Rain must not get in behind the upper face panel of a driverless tractor, which carries lamps and a camera and comes off for service. The panel is a trapezium 274 mm high, about 853 mm wide at the bottom and 416 at the top; it bolts against a flat frame that follows its top and two slanting sides, with spacers that hold the two 1.6 mm apart. Four studs stand at 252 mm from the middle line, 165 mm up, and at 222 mm, 205 mm up; along the bottom the panel folds into the lower face, so nothing needs sealing there. One per tractor, 100 a year.

The joint is flat and has a fixed gap, so a strip cut from closed-cell nitrile foam sheet will seal it. At 2.5 mm thick it is squeezed to 1.6, which is 36 %. The spacers set that squeeze, however hard the nuts are tightened.

I cut it in one piece as an arch: a top bar and two slanting legs, with no butt joints at the upper corners where water would collect. The bottom stays open. The band is 12 mm wide. At the lower studs its inner edge is about 279 mm from the middle line, so it passes outside them and needs no holes that could leak.

A flatbed knife cutter suits 100 a year, since it needs no die. A laser won't do: this foam is mostly blended with PVC, which gives off poisonous, corrosive hydrogen chloride when it burns. The corners are rounded to 5 mm, and the gasket is glued to the frame so that it stays put when the panel comes off.

The part in CadQuery (millimetres):

```python
"""Visor gasket."""

import math
import cadquery as cq

HALF_W = 428
SKIN_T = 1.5
SKIN_Y = HALF_W - SKIN_T
CHEEK = cq.Vector(1084, SKIN_Y, 396)
BROW = cq.Vector(1169, 208, 657)
VISOR_L = math.hypot(BROW.x - CHEEK.x, BROW.z - CHEEK.z)
VISOR_BAND = 12
VISOR_GASKET_T = 2.5


def visor_band():
    """An arch along the panel's top and slanting sides: x from the middle line, y up from the fold."""
    top, side, lean = VISOR_L - 0.85, VISOR_L - 0.5, math.atan2(CHEEK.y - BROW.y, VISOR_L)  # the bodywork closes in by so much behind the panel

    def edge(y, inset=0):
        return (BROW.y + (side - y) * math.tan(lean) - inset / math.cos(lean), y)

    half = [edge(top), edge(4), edge(4, VISOR_BAND), edge(top - VISOR_BAND, VISOR_BAND)]
    return half + [(-x, y) for x, y in half[::-1]]


gasket = (
    cq.Workplane("XY")
    .polyline(visor_band())
    .close()
    .extrude(VISOR_GASKET_T / 2, both=True)
    .edges("|Z")
    .fillet(5)
)

result = gasket
```
